Under the floor of a drone's cargo box run aluminium beams, 40 mm wide and 30 mm high with 2 mm walls. At four points a beam has an 18 mm vertical hole through both walls. Fill that hole with something that two fasteners can hold in.

From below, an M8 screw ties the box to the aircraft and reaches 16.5 mm past the beam's underside. From above, through a 1 mm floor, comes a lashing eye with an M8 thread 13 mm long. A flat floor sheet lies on the beam and a flat pad under it, so neither face may have anything standing proud.

Assume that one eye may have to hold the whole 100 kg cargo, 981 N. Both fasteners are tightened hard, and the thin beam must not be crushed. The four positions have to match a drilled cradle.

Two fasteners meeting on one axis call for a single through thread. Their lengths in the beam add up to 16.5 + 12 = 28.5 mm, so they fit in its 30 mm without touching.

A solid slug is the simplest answer: 6061-T6 bar, turned to 17.9 mm for the 18 mm hole and cut to 30 mm. It welds to the beam, and the clamping force passes through it instead of through the thin walls. A rivet nut would hold in one wall only and let the other be crushed.

Both ends have 1.5 mm chamfers. They hold the weld, which is then dressed flush, so the floor and the pad lie flat. The M8 thread is drilled and tapped only after welding, in the jig that also drills the cradle, because heat would shift a finished hole. The eye gets 12 mm of thread, one and a half diameters, ample for 981 N.

CAD program (build123d, mm):

```python
"""Box bush."""

from build123d import *

SLIP = 0.2  # usual play of welded fits; the bush has half of it in the beam's hole
LEAD = 0.5  # lead-in chamfer
BEAM_H = 30
BOX_BUSH_D = 18
EYE_D = 8
CUT = Mode.SUBTRACT


def outline(points, plane=Plane.XY):
    """A polygon; a third number rounds that corner."""
    with BuildSketch(plane) as sketch:
        with BuildLine():
            Polyline(*[p[:2] for p in points], close=True)
        make_face()
        for p in points:
            if len(p) > 2:
                fillet(sketch.vertices().sort_by_distance(Vector(*p[:2]))[0], p[2])
    return sketch.sketch


def spin(profile):
    """Revolves (radius, height) points about Z."""
    revolve(outline(profile, Plane.XZ), Axis.Z)


def slug_profile(d, length, edge=LEAD):
    return [(0, 0), (d / 2 - edge, 0), (d / 2, edge), (d / 2, length - edge), (d / 2 - edge, length), (0, length)]


def holes(points, d):
    with Locations(*points):
        Cylinder(d / 2, 400, mode=CUT)


def box_bush_profile():
    """Its chamfers take the welds, which are dressed flush."""
    return slug_profile(BOX_BUSH_D - SLIP / 2, BEAM_H, 1.5)


with BuildPart() as bush:
    spin(box_bush_profile())
    holes([(0, 0)], EYE_D)

result = bush.part
```
